On the roof of a 1:25 excavator model stands a short, rounded exhaust stub, purely for looks. It sits on the end of a steel strip 0.8 mm thick, over an M4 hole, and the strip lies 3 mm above the roof; a nut 2 mm thick and the end of its screw must fit in that gap. On the same strip, 10 mm from the stub's axis, is another screw head 6.4 mm across. The kit's screws near this size are 8, 10 and 16 mm long, and their heads measure 6.4 mm as well. The builder tightens it by hand with a screwdriver. 10,000 a year.

One M4 screw down the middle is the simplest hold, and then the stub is clamped between head and strip. A hollow shell could cave in under that, so it is a solid dome with a bore. I mould it in black ABS.

The screw sets the height. 6.5 mm of stub, 0.8 mm of strip and 2 mm of nut make 9.3 mm, so a 10 mm screw comes 0.7 mm through its nut. Nut and screw end then take 2.7 mm of the 3 mm gap.

The neighbouring head leaves a radius of 6.8 mm. At 12.6 mm in diameter the stub stays 0.5 mm clear.

The top is a 7 mm flat, just wider than the screw's head. The side rises with 1° of draft for a third of the height, then curves in. The bore is 4.3 mm at the top and widens downward, because its core pulls out from below.

The part in CadQuery (millimetres):

```python
"""Exhaust. A solid dome, since its screw clamps through it."""

import math
import cadquery as cq

HEAD_D = 6.4
BORE = 4.3
DRAFT = 1
EXHAUST_D = 12.6
EXHAUST_H = 6.5


def lean(height, draft=DRAFT):
    return height * math.tan(math.radians(draft))


R, r = EXHAUST_D / 2, BORE / 2
top, eaves = HEAD_D / 2 + 0.3, EXHAUST_H / 3
piece = (
    cq.Workplane("XZ")
    .moveTo(top, EXHAUST_H)
    .lineTo(r, EXHAUST_H)
    .lineTo(r + lean(EXHAUST_H), 0)
    .lineTo(R, 0)
    .lineTo(R - lean(eaves), eaves)
    .tangentArcPoint((top, EXHAUST_H), relative=False)
    .close()
    .revolve(360, (0, 0, 0), (0, 1, 0))
)

result = piece
```
